- Closes the far end of a ball screw axis, supports the screw, houses the springs that preload it, and stops the carriage.
- Datum: carriage-side face x 0, base underside z 0, centre y 0. Screw axis at z 28.8.
- In the bore, from x 0: a 22 x 7 mm bearing, free to slide, in which the screw ends at x 6.7; a shim 21.9 x 0.5 mm with a 16 mm bore; two disc springs 20 mm outside, 8.2 mm bore, 0.6 mm thick, 0.85 mm high each as fitted, giving 390 N.
- The springs must never be pressed flat.
- Outward load up to 1,460 N on the axis in a motor stall.
- Base: ends at x 8, 40 mm wide, floor at z 11.3, rails of 8 mm diameter at y ±15.5, z 19, with inner flanks 23.0 mm apart. M4 threads in the rails' ends at y ±15, z 19.
- Switch nuts enter the base's side slots from this end: 2.7 x 6.4 mm at y ±17.4, z 5.9, mouths 3.4 mm high.
- Quantity: 1,500 a year.

The stack sets the depth: bearing, shim and springs take 9.2 mm, and a 5.8 mm wall behind them makes the block 15 mm thick. The 22 mm seat ends at 7.8 mm. In a stall the bearing moves 0.3 mm, then the shim lands on that shoulder while the two springs still have 1.4 mm, against 1.2 mm when flat.

An 8 mm spigot, 1.7 mm long, centres the springs. The room round it is 20.7 mm wide, so a 6 mm cutter can pass, and the block is milled from 6061-T6 bar.

The first 8 mm straddles the rails, with a 22.92 mm tongue on the floor to centre it; the rest covers the base's end. With the screws at z 19, the stall puts 1,460 x 28.8 / 19 = 2.2 kN on the pair. Lower screws would carry more. The side slots continue through the block so nuts can be added later. Anodised, with the seat masked.

The part in OpenSCAD (millimetres):

```openscad
// End block.

$fn = 96;

AXIS_Z = 28.8;
EDGE = 0.3;  // chamfer on machined edges
M4_CLEAR = 4.5;
M4_COUNTERBORE = 8;
BLOCK_H = 41.8;
BLOCK_CORNER = 2.5;
SADDLE_GAP = 0.1;
END_T = 15;
END_FOOT = 7;
END_GRIP = 3.5;
END_SCREWS = [15, 19];
BEARING_D = 22;
BEARING_W = 7;
DISC_D = 20;
DISC_BORE = 8.2;
DISC_H = 0.85;
DISCS = 2;
DISC_SHIM_T = 0.5;
DISC_X = BEARING_W + DISC_SHIM_T;
FLOAT_SEAT = DISC_X + 0.3;  // a stall seats the far bearing before the discs lie flat
DISC_ROOM_D = DISC_D + 0.7;
DISC_ROOM = DISC_X + DISCS * DISC_H;
DISC_GUIDE_D = DISC_BORE - 0.2;  // DIN 2093: a spigot centres the slack discs, so that no rim lands on the shoulder
BASE_W = 40;
BASE_CORNER = 1.2;
FLOOR_Z = 11.3;
RAIL_D = 8;
RAIL_Y = 15.5;
RAIL_Z = 19;
FLANK_GAP = 0.04;
SLOT_Z = 5.9;
SLOT_MOUTH = 3.4;
SLOT_Y = 17.4;  // for M3 square nuts DIN 562
SLOT_W = 2.7;
SLOT_H = 6.4;
SLOT_CORNER = 1.25;
SIDES = [-1, 1];
eps = 0.01;

// Profiles are drawn with y across and z up, then extruded along the screw.
module along_screw(x = 0) {
    translate([x, 0, 0]) rotate([90, 0, 90]) children();
}

module pair(y, z) {
    for (side = SIDES) translate([side * y, z]) children();
}

module side_slots() {
    pair(SLOT_Y, SLOT_Z)
        offset(r = SLOT_CORNER)
            square([SLOT_W - 2 * SLOT_CORNER, SLOT_H - 2 * SLOT_CORNER], center = true);
    pair(BASE_W / 2, SLOT_Z)
        square([BASE_W - 2 * SLOT_Y, SLOT_MOUTH], center = true);
}

module block_outline() {
    hull() {
        pair(BASE_W / 2 - BLOCK_CORNER, BLOCK_H - BLOCK_CORNER) circle(BLOCK_CORNER);
        pair(BASE_W / 2 - BASE_CORNER, BASE_CORNER) circle(BASE_CORNER);
    }
}

// A block that straddles the rails, with a tongue that fits between them.
module saddle_outline(foot) {
    difference() {
        union() {
            difference() {
                block_outline();
                translate([-BASE_W / 2 - 1, -1])
                    square([BASE_W + 2, RAIL_Z + SADDLE_GAP + 1]);
            }
            translate([-RAIL_Y, foot]) square([2 * RAIL_Y, RAIL_Z]);
        }
        pair(RAIL_Y, SADDLE_GAP)
            hull()
                for (z = [0, RAIL_Z])
                    translate([0, z]) circle(d = RAIL_D + 2 * FLANK_GAP);
    }
}

module chamfered_post(r) {
    cylinder(r = r, h = END_FOOT - EDGE);
    translate([0, 0, END_FOOT - EDGE]) cylinder(r1 = r, r2 = r - EDGE, h = EDGE);
}

// The full-height plate, chamfered around its outer face.
module plate() {
    hull() {
        pair(BASE_W / 2 - BLOCK_CORNER, BLOCK_H - BLOCK_CORNER) chamfered_post(BLOCK_CORNER);
        pair(BASE_W / 2 - BASE_CORNER, BASE_CORNER) chamfered_post(BASE_CORNER);
    }
}

module bearing_room() {
    translate([0, AXIS_Z, -eps]) {
        cylinder(d = BEARING_D, h = FLOAT_SEAT + eps);
        cylinder(d = DISC_ROOM_D, h = DISC_ROOM + eps);
    }
}

module end_screws() {
    pair(END_SCREWS[0], END_SCREWS[1]) {
        translate([0, 0, -eps]) cylinder(d = M4_CLEAR, h = END_T + 2 * eps);
        translate([0, 0, END_T - END_FOOT + END_GRIP])
            cylinder(d = M4_COUNTERBORE, h = END_FOOT - END_GRIP + eps);
    }
}

module block() {
    difference() {
        union() {
            along_screw(END_T - END_FOOT) plate();
            along_screw()
                linear_extrude(END_T - END_FOOT + eps) saddle_outline(FLOOR_Z);
        }
        along_screw(-eps) linear_extrude(END_T + 2 * eps) side_slots();
        along_screw() bearing_room();
        along_screw() end_screws();
    }
    along_screw(DISC_X)
        translate([0, AXIS_Z, 0])
            cylinder(d = DISC_GUIDE_D, h = DISC_ROOM - DISC_X + eps);
}

block();
```
